Seven crossbars in each light panel carry its electrical units, and all seven should be the same piece: 7,000 a year. Datum: the bar's middle, on the side that carries the units.

It sits on four M3 pillars, 10 mm high, at x ±198.75, y ±14.75, which stand on aluminium sinks. Fans and fins leave it y ±55.

Any bar may get up to two:
- LED supply, 0.9 kg: M4 at x -5 and 165, y ±25, screwed from below
- 12 V supply: M3 at x -28 and 77, y ±38.5, also from below
- control board: four M3 pillars at x -177 and -87, y ±30
- relay: two M3 threads at x -132, y ±22
- inlet bracket: welded on, x -192 to -72

All take cable saddles in 4.8 mm holes at x -216, -50 and 216, y 0. The metal cases should have bare metal to sit on. The panel may be shipped lying down.

Galvanised sheet needs no paint, so the cases sit on metal. A strip 1 mm thick is sheared, punched on the turret with every unit's holes, and folded into a shallow channel 450 long and 90 wide. One hole pattern serves all seven places.

The flanges matter. With the panel lying down, a 0.9 kg supply in the middle of the 397 mm between pillars would make a flat strip sag about 7 mm. Flanges that bring the channel to 9 mm high make it some fifty times stiffer, and the sag drops to 0.15 mm. They point toward the sinks and stop 2 mm short of them, so the side that carries the units stays flat.

Where a thread is needed on that side, the holes are sized for clinched standoffs. The pillars' holes are 4 mm for M3, which takes up the scatter between parts.

The part in FreeCAD (millimetres):

```python
"""Driver rail."""

import math

import FreeCAD as App
import Part
from FreeCAD import Vector

SHEET = 1
BEND = 1
M3_CLEAR = 3.6
M3_LOOSE = 4
M4_CLEAR = 4.5
POST_D = 5.4
NUT_D = 4.2
COLUMN_PITCH, ROW_PITCH, MODULE_PITCH = 26.5, 22.5, 232
MODULE_X = 4.5 * COLUMN_PITCH
GRID = {(c, r): ((c - 4) * COLUMN_PITCH, (4.5 - r) * ROW_PITCH) for r in range(10) for c in range(9)}
POST_Y = GRID[0, 0][1]
RAIL_L = 450
RAIL_W = 90
RAIL_H = 9
RAIL_X = -132
RAIL_SCREWS = [(u * (MODULE_X + 3 * COLUMN_PITCH), v * (MODULE_PITCH / 2 - POST_Y)) for u in (-1, 1) for v in (-1, 1)]
SUPPLY_END = -40
LED_SUPPLY_HOLES = [(SUPPLY_END + x, y) for x in (35, 205) for y in (-25, 25)]
AUX_SUPPLY_HOLES = [(SUPPLY_END + x, y) for x in (12, 117) for y in (-38.5, 38.5)]
CONTROL_L = 100
CONTROL_W = 70
CONTROL_HOLES = [(u * (CONTROL_L / 2 - 5), v * (CONTROL_W / 2 - 5)) for u in (-1, 1) for v in (-1, 1)]
RELAY_HOLES = [(0, -22), (0, 22)]
MAINS_X = -50
SIDE_X = 216
SADDLE_HOLE = 4.8
SADDLES = [(x, 0) for x in (-SIDE_X, MAINS_X, SIDE_X)]


def channel(width, height, thickness, radius):
    """Section of a folded U that stands on its web."""
    outer = width / 2
    inner = outer - thickness
    r = radius + thickness
    flat = outer - r
    k = math.sqrt(0.5)

    def p(y, z):
        return Vector(0, y, z)

    edges = [
        Part.LineSegment(p(-outer, height), p(-outer, r)),
        Part.Arc(p(-outer, r), p(-flat - r * k, r - r * k), p(-flat, 0)),
        Part.LineSegment(p(-flat, 0), p(flat, 0)),
        Part.Arc(p(flat, 0), p(flat + r * k, r - r * k), p(outer, r)),
        Part.LineSegment(p(outer, r), p(outer, height)),
        Part.LineSegment(p(outer, height), p(inner, height)),
        Part.LineSegment(p(inner, height), p(inner, r)),
        Part.Arc(p(inner, r), p(flat + radius * k, r - radius * k), p(flat, thickness)),
        Part.LineSegment(p(flat, thickness), p(-flat, thickness)),
        Part.Arc(p(-flat, thickness), p(-flat - radius * k, r - radius * k), p(-inner, r)),
        Part.LineSegment(p(-inner, r), p(-inner, height)),
        Part.LineSegment(p(-inner, height), p(-outer, height)),
    ]
    return Part.Face(Part.Wire([e.toShape() for e in edges]))


def rail_holes():
    return [(M4_CLEAR, LED_SUPPLY_HOLES), (M3_CLEAR, AUX_SUPPLY_HOLES), (M3_LOOSE, RAIL_SCREWS), (SADDLE_HOLE, SADDLES),
            (POST_D, [(RAIL_X + x, y) for x, y in CONTROL_HOLES]), (NUT_D, [(RAIL_X + x, y) for x, y in RELAY_HOLES])]


web_up = App.Placement(Vector(-RAIL_L / 2, 0, 0), App.Rotation(Vector(1, 0, 0), 180))
rail = channel(RAIL_W, RAIL_H, SHEET, BEND).extrude(Vector(RAIL_L, 0, 0))
rail.Placement = web_up
rail = rail.cut([Part.makeCylinder(d / 2, SHEET + 2, Vector(x, y, -SHEET - 1))
                 for d, places in rail_holes() for x, y in places])

result = rail
Part.show(result)
```
